Air ports on a new gripper must stay clean from our bench to the customer's machine, where the closures are pulled out and thrown away.
1. Port: M5 x 0.8 thread, 6 mm deep, with a 5.4 mm countersunk mouth.
2. The mouth lies on the floor of a round spot face, 10.3 mm across and sunk 0.8 mm into a 56 mm barrel. Nothing may stand out of the barrel.
3. It goes in with a straight push, holds through transport, and comes out without a tool that could harm the thread.
4. No pressure acts on it.
5. 4,000 are used a year.

A throwaway closure at 4,000 a year suits a small mould, and LDPE is soft enough to grip a thread without marking it.

The shank is 4 mm, so it slips inside the M5 crests. Six fins, 0.35 mm thick, stand out to 5.08 mm over the first 2 mm below the head, then taper to the tip as a lead-in. They fold over in the thread as the plug is pushed in, and hold it.

The head is 5.8 mm across, which covers the 5.4 mm mouth, and 0.5 mm thick, which keeps it inside the barrel's outline. The space around it lets a fingernail catch the edge; pulling it out that way is to be tested.

A 2.4 mm hole from outside leaves a wall of about 0.8 mm and a 0.9 mm floor, so the section is even and cools evenly. Shank and hole have 1° of draft. The mould parts under the head.

CAD program (CadQuery, mm):

```python
"""Port plug. z = 0 under the head."""

import math
import cadquery as cq

M5 = (5, 0.8, 4.2)
EDGE = 0.3  # radius of the rounded edges; also how far the fins end inside the shank at the tip
PLUG_HEAD_D, PLUG_HEAD_T, PLUG_HOLE = 5.8, 0.5, 2.4
PLUG_D, PLUG_L, PLUG_FLOOR, PLUG_DRAFT = 4, 4, 0.9, 1
PLUG_RIBS, PLUG_RIB_D, PLUG_RIB_W, PLUG_RIB_L = 6, M5[0] + 0.08, 0.35, 2


def half_section(*points):
    """A closed outline of (radius, z), to revolve about z."""
    return cq.Workplane("XZ").polyline(points).close()


slope = math.tan(math.radians(PLUG_DRAFT))
head, shank, hole, floor = PLUG_HEAD_D / 2, PLUG_D / 2, PLUG_HOLE / 2, PLUG_FLOOR - PLUG_L
tip, rib = shank - PLUG_L * slope, PLUG_RIB_D / 2

# Fins with a long lead-in
fins = half_section(
    (0, 0), (rib, 0), (rib, -PLUG_RIB_L), (tip - EDGE, -PLUG_L), (0, -PLUG_L)
).revolve(360, (0, 0, 0), (0, 1, 0))
bar = cq.Workplane("XY").rect(4 * rib, PLUG_RIB_W).extrude(-PLUG_L)  # two opposite fins

# Shank and head, hollow from outside
plug = half_section(
    (0, -PLUG_L), (tip, -PLUG_L), (shank, 0), (head, 0), (head, PLUG_HEAD_T), (0, PLUG_HEAD_T)
).revolve(360, (0, 0, 0), (0, 1, 0))
for i in range(PLUG_RIBS // 2):
    plug = plug.union(fins.intersect(bar.rotate((0, 0, 0), (0, 0, 1), i * 360 / PLUG_RIBS)))
plug = plug.cut(
    half_section(
        (0, floor), (hole - (PLUG_HEAD_T - floor) * slope, floor), (hole, PLUG_HEAD_T), (0, PLUG_HEAD_T)
    ).revolve(360, (0, 0, 0), (0, 1, 0))
)
plug = plug.faces(">Z").edges().fillet(EDGE)
plug = plug.edges(cq.selectors.NearestToPointSelector((0, 0, floor))).fillet(EDGE)

result = plug
```
